- Holds the upper end of a fixed 2 mm gear pin in the nylon cover of a small servo
- The pin is hardened steel and enters 2.1 mm, with a 0.3 mm chamfer on its end. It slips in when the cover goes on.
- Sideways load from the pin: up to 250 N at stall. The pin doesn't turn.
- A steel gear on the pin may float up against the end of this part. It must not rub on the nylon.
- The nylon boss is 6.2 mm across and must not let the part work loose.
- Surroundings: gear grease
- 60,000 a year, two in each servo

The pin's straight length bears on about 1.65 mm, so 250 N gives 250 / (2 × 1.65) = 76 MPa. Nylon would creep under that, but brass holds it and passes it on over its outside, 4 mm across and 3.4 mm in the groove, at 250 / (1.2 × 4 + 0.8 × 3.4) = 33 MPa. Free-cutting brass bar also turns quickly at this number.

The bore is reamed to 2.01 mm, a push fit that keeps the gear centres true, and its mouth is chamfered 0.15 mm to catch the pin and hold grease. The bush is 2.2 mm long, and 0.2 mm of that stands out of the boss as the gear's thrust face. A groove 0.8 mm wide, down to 3.4 mm diameter, fills with nylon as the cover is moulded round the bush and locks it in.

The part in build123d (millimetres):

```python
"""Pin bush, drawn upside down: the end at z = 0 is moulded into the nylon, and the gear's thrust face is on top."""

from build123d import *

BORE_EDGE = 0.15
BUSH_D = 4
BUSH_BORE = 2.01
BUSH_LENGTH = 2.2
BUSH_GROOVE_D, BUSH_GROOVE_Z, BUSH_GROOVE_W = 3.4, 0.6, 0.8  # the nylon flows into it and locks the bush
UP = (Align.CENTER, Align.CENTER, Align.MIN)


def half_section(points):
    """A turned piece's section from (diameter, z) corners."""
    with BuildSketch(Plane.XZ) as section:
        with BuildLine():
            Polyline([(d / 2, z) for d, z in points], close=True)
        make_face()
    return section.sketch


def bush_body(length):
    low, high = BUSH_GROOVE_Z, BUSH_GROOVE_Z + BUSH_GROOVE_W
    corners = [(0, 0), (BUSH_D, 0), (BUSH_D, low), (BUSH_GROOVE_D, low), (BUSH_GROOVE_D, high), (BUSH_D, high), (BUSH_D, length), (0, length)]
    with BuildPart() as body:
        revolve(half_section(corners), Axis.Z)
    return body.part


bore = BUSH_BORE
length = BUSH_LENGTH

with BuildPart() as part:
    add(bush_body(length))
    Cylinder(bore / 2, length, align=UP, mode=Mode.SUBTRACT)
    chamfer(part.edges().group_by(Axis.Z)[-1].sort_by(SortBy.RADIUS)[0], BORE_EDGE)

result = part.part
```
